- Keeps rain away from the guide holes under the stop button of an outdoor machine.
- Datum: centre of the button, on the flat panel below it.
- Above: the button's flat inner roof, 83.2 x 25.2, is 7.6 mm over the panel at rest and 5.8 mm when pressed. The button's inner walls lean outward from there.
- Inside: two springs 13 mm across at 30 mm to each side of the centre, and a tube 15.4 mm across in the middle.
- Around the foot: a film on the panel with an 80 x 22 window, end radius 10.5.
- It must follow every press without noticeably stiffening the button, and spring back.
- Sun-warmed, wet, frost in winter.
- 10,000 a year.

A straight rubber wall under the button would stand like a column and resist the press. I lean the wall outward by 20 degrees from foot to lip. That would let it bend instead if the lip could spread, but the corner of the button's roof holds the lip, so the wall still has to buckle.

The foot is 77.4 x 19.4 mm, which fits the film's window with 1.3 mm all round and is glued to the panel. Inside, it clears the springs by 0.7 mm and the tube by 0.5 mm. The lip is 83.4 x 25.4 mm and settles into the corner of the button's roof.

The boot is 8.2 mm tall when free. In 7.6 mm of room it stays bent by 0.6 mm, so the lip always touches, and a full press bends it by 2.4 mm.

EPDM stands weather and frost. At 35 Shore A (E about 1.4 MPa) the rubber is soft, but 1.5 mm of wall would be too thick. Square to its slope such a wall is 1.41 mm thick, 8.7 mm long and about 182 mm round; glued at the foot and hinged at the lip, it buckles at 20.2 x 1.4 x (182 x 1.41³ / 12) / 8.7² = about 16 N. The button's two springs together push with only about 5 N at full press. So I make the wall 0.6 mm, all but the lowest 1 mm, which is 1.5 mm wide for the glue. Square to its slope the thin wall is 0.56 mm thick, 7.7 mm long and about 186 mm round, and it buckles at 20.2 x 1.4 x (186 x 0.56³ / 12) / 7.7² = about 1.3 N. That is a quarter of the springs' push, and leaves the press easy. An open skirt like this is pressed between a plain cavity and core.

The model, in build123d:

```python
"""Button boot. A thin skirt from the cover up to the stop button's roof: it shuts the rain out from the holes under the button."""

import math
from build123d import *

BOOT_SIZE, BOOT_WALL, BOOT_LEAN, BOOT_FREE = (83.4, 25.4, 12.5), 0.6, 20, 8.2  # 35 Shore A; the button keeps it bent by 0.6
BOOT_FOOT_W, BOOT_FOOT_H = 1.5, 1  # the glued foot; the wall above it is thin, so that it buckles easily


def slope(degrees):
    return math.tan(math.radians(degrees))


def block(size, z0, z1, lean=0, at=(0, 0), inset=0):
    """A rounded rectangle (width, length, radius) at z0, carried to z1 with its sides leaning in."""
    with BuildPart() as solid:
        for z, by in ((z0, inset), (z1, inset + abs(z1 - z0) * slope(lean))):
            with BuildSketch(Plane.XY.offset(z)), Locations(at):
                RectangleRounded(size[0] - 2 * by, size[1] - 2 * by, max(size[2] - by, 0.3))
        loft(ruled=True)
    return solid.part


def boot_body(depth, bottom=0):
    return block(BOOT_SIZE, BOOT_FREE, bottom, BOOT_LEAN, inset=depth)


with BuildPart() as boot:
    add(boot_body(0))
    add(boot_body(BOOT_WALL, BOOT_FOOT_H), mode=Mode.SUBTRACT)
    add(boot_body(BOOT_FOOT_W), mode=Mode.SUBTRACT)

result = boot.part
```
